At the head of a trailer mover's mast, this piece slides into a bracket under the drawbar and carries the trailer's nose. The bracket accepts a flat tongue 63 mm wide and 5 mm thick, ending 81 mm ahead of the mast's axis, and an 8 mm linch pin must drop through 52 mm behind the axis to lock it. Beneath is the mast, a steel tube 48.3 mm outside. The load is 2,950 N down, centred no more than 35 mm ahead of the axis, and 2,300 N of pull, which the pin may have to take. In a hard pull in reverse the mover rears and can bend it with up to 760 N·m. Drivers will aim it by eye, often badly. Build 1,200 a year for outdoor use.

With thickness and width set by the bracket, what is left to me is the strength and the outline. S355 is laser-cut from 5 mm plate, welded to the tube and zinc-plated. With the load 35 mm ahead, it acts 11 mm beyond the tube's edge: 2,950 N × 11 mm over 258 mm³ is 126 MPa, about a third of yield.

For drivers who aim badly, the flanks start to curve in 12 mm ahead of the axis and run into a nose of 20 mm radius, so the tongue finds its own way into the bracket.

Behind, the full width ends 38 mm from the axis, and an ear of 14.5 mm radius continues to the pin. Its 8.5 mm hole keeps 10 mm of steel all round, and the pin presses on it with at most 2,300 N / (8 × 5 mm) = 58 MPa. Rearing in reverse is too much for it: the tongue yields at 92 N·m, an eighth of the 760. Holding that would take 15 mm plate, which yields at 824 N·m but which the bracket doesn't accept. I find no cure within the brief, so the lead engineer must choose: either the buyer agrees to a bracket for a 15 mm tongue and the plate is redrawn to suit, or the mover isn't built with this mast. Until that is settled the plate mustn't be made; the model below still has the 5 mm tongue. Capping the motors' pull in reverse wouldn't spare the 5 mm tongue, since the mover's brakes bend it the same way when the trailer pushes downhill.

The model, in CadQuery:

```python
"""Top plate."""

import math
import cadquery as cq

TONGUE_T, TONGUE_W, TONGUE_BACK, TONGUE_TAPER, TONGUE_NOSE, NOSE_R = 5, 63, 38, 12, 81, 20
TONGUE_HOLE, EAR_R, PIN_AT, PIN_HOLE = 10, 14.5, 52, 8.5


def polar(r, angle):
    return r * math.cos(math.radians(angle)), r * math.sin(math.radians(angle))


half, nose = TONGUE_W / 2, TONGUE_NOSE - NOSE_R
flank = polar(NOSE_R, 62)
nose_mid = polar(NOSE_R, 31)
ear_mid = polar(EAR_R, 135)

# half the outline, mirrored about the long axis
plate = (
    cq.Workplane("XY")
    .moveTo(-PIN_AT - EAR_R, 0)
    .threePointArc((-PIN_AT + ear_mid[0], ear_mid[1]), (-PIN_AT, EAR_R))
    .lineTo(-TONGUE_BACK, EAR_R)
    .lineTo(-TONGUE_BACK, half)
    .lineTo(TONGUE_TAPER, half)
    .tangentArcPoint((nose + flank[0], flank[1]), relative=False)
    .threePointArc((nose + nose_mid[0], nose_mid[1]), (TONGUE_NOSE, 0))
    .mirrorX()
    .extrude(TONGUE_T)
)
plate = (
    plate.edges("|Z")
    .filter(lambda e: abs(e.Center().x + TONGUE_BACK) < 0.01)
    .fillet(3)
)
plate = (
    plate.faces(">Z")
    .workplane(origin=(0, 0, 0))
    .hole(TONGUE_HOLE)
    .moveTo(-PIN_AT, 0)
    .hole(PIN_HOLE)
)

result = plate
```
